A steel vane sweeps 271° inside an air actuator. This part keeps the two chambers apart at the vane and softens each landing.

- Steel blade: 5 thick, reaching 24.5 from the axis, 36 long, centred in the chamber.
- Hub: 20 across; end faces at ±19.25 from the middle, 9.7 in radius, around a 15 mm land.
- Chamber: bore 53, end walls at ±20.25, corners R1.2.
- Flat landing faces, about 9 × 36 mm, meet the vane when they are 4.5 from its mid-plane.
- A fixed seal rubs on the hub down to radius 9.7. Air must not pass between hub ends and end walls.
- Air to 1.0 MPa from either side; landing force to 1.8 kN; 5 to 60 °C; greased once.
- Low drag matters: the actuator must start at 0.15 MPa.
- 20,000 a year.

Air pushes from both sides and the vane lands hard, so loose seals could shift. Nitrile is therefore moulded straight onto the primed steel, and one piece serves as seal and cushion.

The rubber is 9 mm thick overall, which puts 2 mm between the blade and each landing face. Its body stays 0.7 mm clear of bore and end walls. Only a lip touches: 0.95 mm high, so squeezed by 0.25 mm, and tapering from 1.4 to 0.25 mm wide to keep drag low. Its rounded corners follow the chamber's.

At each hub end the lip continues as a ring, 1.25 mm high, which closes the 1 mm gap to the end wall. Its crest lies at radius 9.65, just inside the reach of the fixed seal.

The mould parts at one edge of the lip's crest. Flash there stands toward the bore and end walls, and the squeezed lip bears on a band about 0.55 mm wide that takes in this edge, so the flash must be trimmed flush. Sleeves on the shaft's lands form the inside of the rings and draw off endways.

CAD program (CadQuery, mm):

```python
"""Vane seal."""

from math import radians, sqrt, tan
import cadquery as cq

FILLET_R = 0.8
BORE_D, HUB_D, CHAMBER_LENGTH = 53, 20, 40.5  # the chamber lies in two body halves, each +-0.02 deep
CHAMBER_CORNER_R = 1.2  # the seals have the same round corners, which lead them into the bore
HUB_GAP, HUB_LEAD_ANGLE = 1, 30  # the hub is milled in one cut between its turned lead-ins and polished to Ra 0.2
VANE_T, VANE_REACH, VANE_LENGTH, VANE_ROOT_R = 5, 24.5, 36, 8  # steel blade
JACKET_T, JACKET_GAP = 9, 0.7  # 2 thick on each face of the blade: the cushion of the stop
LIP_SQUEEZE, LIP_ROOT_W, LIP_TIP_W = 0.25, 1.4, 0.25  # one lip round three edges
RING_LIP_ROOT_W, RING_LIP_BASE, RING_LIP_TIP_W, RING_LIP_LEAN = 1.2, 0.2, 0.25, 0.05  # it runs on round each end face of the hub, inside the fixed seal's reach
STOPPER_SQUEEZE = 0.3
WALL_Z = CHAMBER_LENGTH / 2
HUB_TO = WALL_Z - HUB_GAP
HUB_END_R = HUB_D / 2 - STOPPER_SQUEEZE


def slope(angle):
    return tan(radians(angle))


def turned(points):
    """A solid of revolution about Z from its (radius, z) outline."""
    return cq.Workplane("XZ").polyline(points).close().revolve(360, (0, 0), (0, 1))


def on_circle(r, x):
    return sqrt(r * r - x * x)


def vane_bar(length):
    """Hub and blade as one bar along the shaft."""
    return (
        cq.Workplane("XY")
        .cylinder(length, HUB_D / 2)
        .union(cq.Workplane("XY").box(VANE_REACH, VANE_T, length, centered=(False, True, True)))
        .edges(cq.selectors.BoxSelector(
            (on_circle(HUB_D / 2, VANE_T / 2) - 0.1, -VANE_T / 2 - 0.1, -0.1),
            (on_circle(HUB_D / 2, VANE_T / 2) + 0.1, VANE_T / 2 + 0.1, 0.1)))
        .edges("|Z")
        .fillet(VANE_ROOT_R)
        .edges("|Z and >X")
        .fillet(FILLET_R)
    )


def make_vane_shaft():
    """The shaft inside the seal: the hub with its lead-ins, and the blade."""
    blade = VANE_LENGTH / 2
    lead_r = HUB_END_R + (HUB_TO - blade) * slope(HUB_LEAD_ANGLE)
    hub = turned([(0, -HUB_TO), (HUB_END_R, -HUB_TO), (lead_r, -blade),
                  (lead_r, blade), (HUB_END_R, HUB_TO), (0, HUB_TO)])
    return hub.intersect(vane_bar(CHAMBER_LENGTH)).union(vane_bar(VANE_LENGTH))


def jacket_section(reach, length, corner_r):
    """A rectangle from the shaft's axis outwards, with its two outer corners round."""
    return (
        cq.Sketch()
        .push([(reach / 2, 0)])
        .rect(reach, length)
        .reset()
        .vertices(">X")
        .fillet(corner_r)
        .reset()
    )


def vane_jacket():
    """The outside of the vane's rubber: a cap that cushions the stop, and a lip that runs on the bore and, as two rings, on the end walls."""
    reach, length, rise = BORE_D / 2 - JACKET_GAP, CHAMBER_LENGTH - 2 * JACKET_GAP, JACKET_GAP + LIP_SQUEEZE
    crest, tip, root = WALL_Z + LIP_SQUEEZE, HUB_END_R - RING_LIP_LEAN, HUB_END_R - RING_LIP_ROOT_W
    ring = turned([(root, HUB_TO), (HUB_END_R, HUB_TO), (tip, crest), (tip - RING_LIP_TIP_W, crest), (root, HUB_TO + RING_LIP_BASE)])
    inside = cq.Workplane("XY").cylinder(2 * (crest + 1), tip - RING_LIP_TIP_W / 2)
    cap = (
        cq.Workplane("XZ", origin=(0, JACKET_T / 2, 0))
        .placeSketch(jacket_section(reach, length, CHAMBER_CORNER_R))
        .extrude(JACKET_T)
        .faces("<Y or >Y")
        .edges("not <X")
        .fillet(FILLET_R)
    )
    sections = [
        jacket_section(reach + out, length + 2 * out, CHAMBER_CORNER_R + (LIP_SQUEEZE if out else 0))
        .moved(cq.Location((0, 0, y / 2)))
        for y, out in ((-LIP_ROOT_W, 0), (-LIP_TIP_W, rise), (LIP_TIP_W, rise), (LIP_ROOT_W, 0))
    ]
    lip = cq.Workplane("XZ").placeSketch(*sections).loft(ruled=True)
    return cap.union(lip).cut(inside).union(ring).union(ring.mirror("XY"))


def make_vane_seal():
    return vane_jacket().cut(make_vane_shaft())


result = make_vane_seal()
```
